A transformer's steel screen comes in two halves that butt together, and the joint leaks hum. Design what closes it. Take the joint as height 0 and the axis as centre.

Both halves have the same eight-sided outside, 20.6 wide and 19.6 deep, with 45° corner faces (4.4 legs) and outer bend radii of 0.96. They are 0.46 mm DC01 steel, and each has a 0.3 mm open seam up both sides. The piece must be fixed to the lower half before the transformer goes in; the upper half is then pushed down into it.

Uprights stand at 11 to each side of the axis, wires pass the back at 10.5, and end plates lie at about 13 above and below. Handling is the only load. 300 a year, with no press dies.

Closing a magnetic joint takes an overlap of the same metal, so this is a strip of 0.46 mm DC01, nickel-plated, wrapped round an eight-sided mandrel. Its inside follows the halves' outside. It measures 21.5 × 20.5 over all, clear of uprights and wires.

It is 10 mm high and sits from 6 below the joint to 4 above. The longer part gives room for spot welds to the lower half; the shorter part guides the upper half and covers the gap. It also bridges the side seams over its own height.

Three welds, Ø2.8, lie 2.3 mm below the joint, on the front face and its two 45° neighbours, so none touches the upper half. The strip's ends meet at the back in an open 0.3 mm seam, which takes up the tolerance of the bends.

The model, in FreeCAD:

```python
"""Shield band. Heights are from its lower edge, so the joint lies at 6."""

import FreeCAD as App
import Part
from FreeCAD import Vector
from math import cos, radians, sin, tan

SHIELD_W = 20.6
SHIELD_D = 19.6
SHIELD_T = 0.46
STRAP_W = 11
BEND_R = 0.5
SEAM = 0.3
BAND_H = 10
WELD_D = 2.8
WELD_Z = 3.7
WELD_DEPTH = 0.05

FACET = SHIELD_W / 2 - STRAP_W / 2 - (BEND_R + SHIELD_T) * tan(radians(22.5))  # legs of the shield's 45 degree faces


def upright_edges(shape):
    return [e for e in shape.Edges if e.BoundBox.ZLength > BAND_H / 2]


def octagon(grow):
    """The shield's section, so much larger all round."""
    w = SHIELD_W + 2 * grow
    d = SHIELD_D + 2 * grow
    block = Part.makeBox(w, d, BAND_H, Vector(-w / 2, -d / 2, 0))
    block = block.makeChamfer(FACET + grow * (1 - tan(radians(22.5))), upright_edges(block))
    return block.makeFillet(BEND_R + SHIELD_T + grow, upright_edges(block))


seam = Part.makeBox(SEAM, SHIELD_D, BAND_H, Vector(-SEAM / 2, 0, 0))
band = octagon(SHIELD_T).cut(octagon(0)).cut(seam)

faces = [(0, -SHIELD_D / 2, 270), *[(s * (SHIELD_W - FACET) / 2, (FACET - SHIELD_D) / 2, 270 + s * 45) for s in (1, -1)]]
for x, y, a in faces:  # dents of the spot welds
    outward = Vector(cos(radians(a)), sin(radians(a)), 0)
    floor = Vector(x, y, WELD_Z) + outward * (SHIELD_T - WELD_DEPTH)
    dent = Part.makeCylinder(WELD_D / 2, SHIELD_T, floor, outward)
    band = band.cut(dent)

result = band
Part.show(result)
```
